The lead of a small servo leaves a plastic gear casing on a grain spreader through an 8 mm hole, and grain dust must not get in beside it. The lead is about 4 mm thick, and its plug is fitted after it has been drawn through. The hole lies at x 8, y 4 on a flat outer wall, which also has pilot holes for 2.9 mm tapping screws at (-6, 17), (4, -17) and (19, -5). The spreader is shaken in flight and washed every day. One goes on each machine, 30,000 a year.

The plug goes on last, so the cover can close tightly round the lead and needs no slit. Its 4 mm bore runs through the plate and a 9 mm boss, 7 mm in all. That guides the lead over a length instead of letting a thin edge chafe it.

The plate is 2.5 mm thick, with four rounded corners, and has three 3.3 mm holes for the screws. One corner reaches out to about x -29, far from any screw. Three ribs, 26 mm long and as high as the boss, run toward it so that it can't flap or lift.

PA6-GF30 stands fertiliser and holds flat under the screws. The inner face is plain, and boss and ribs rise from the outer one with draft, so a simple two-part mould makes it.

CAD program (build123d, mm):

```python
"""Lead cover. A ribbed plate that closes round the servo's lead."""

from build123d import *

ADD = Mode.ADD
CUT = Mode.SUBTRACT


def level(along, at):
    """The sketch plane across an axis. Its coordinates are (y, z), (x, z) or (x, y)."""
    return {"x": Plane.YZ.offset(at), "y": Plane.XZ.offset(-at), "z": Plane.XY.offset(at)}[along]


def outline(points):
    """A polygon; a third number rounds that corner."""
    flat = [p[:2] for p in points]
    clockwise = sum(a[0] * b[1] - a[1] * b[0] for a, b in zip(flat, flat[1:] + flat[:1])) < 0
    with BuildSketch() as sketch:
        Polygon(*(flat[::-1] if clockwise else flat), align=None)
        for x, y, radius in (p for p in points if len(p) == 3):
            fillet(sketch.vertices().sort_by_distance((x, y, 0))[0], radius)
    return sketch.sketch


def oblong(length, width, radius=0, spots=((0, 0),), angle=0):
    with BuildSketch() as sketch:
        with Locations(*spots):
            if radius:
                RectangleRounded(length, width, radius, rotation=angle)
            else:
                Rectangle(length, width, rotation=angle)
    return sketch.sketch


def discs(d, spots=((0, 0),)):
    with BuildSketch() as sketch:
        with Locations(*spots):
            Circle(d / 2)
    return sketch.sketch


def pad(sketch, start, end, draft=0, along="z", mode=ADD):
    """Extrudes a sketch from start to end along an axis; it narrows by the draft on its way."""
    plane = level(along, start)
    way = (level(along, end).origin - plane.origin).normalized()
    if way.dot(plane.z_dir) < 0:
        sketch, plane = sketch.mirror(Plane.XZ), Plane(plane.origin, plane.x_dir, way)
    faces = [f if f.normal_at().dot(way) > 0 else -f for f in (plane * sketch).faces()]
    return extrude(faces, abs(end - start), dir=way, taper=draft, mode=mode)


COVER_SCREWS, COVER_HOLE, COVER_T = [(-6, 17), (4, -17), (19, -5)], (8, 4), 2.5

with BuildPart() as cover:
    pad(outline([(-32, 0, 6), (-6, 25, 6), (28, -4, 6), (4, -25, 6)]), 0, COVER_T, 2)
    pad(oblong(26, 2, 0.9, [(-11, y) for y in (-4, 0, 4)]), COVER_T, 7, 2)
    pad(discs(9, [COVER_HOLE]), COVER_T, 7, 2)
    pad(discs(4, [COVER_HOLE]), 7, 0, 0.6, mode=CUT)
    pad(discs(3.3, COVER_SCREWS), COVER_T, 0, 1, mode=CUT)

result = cover.part
```
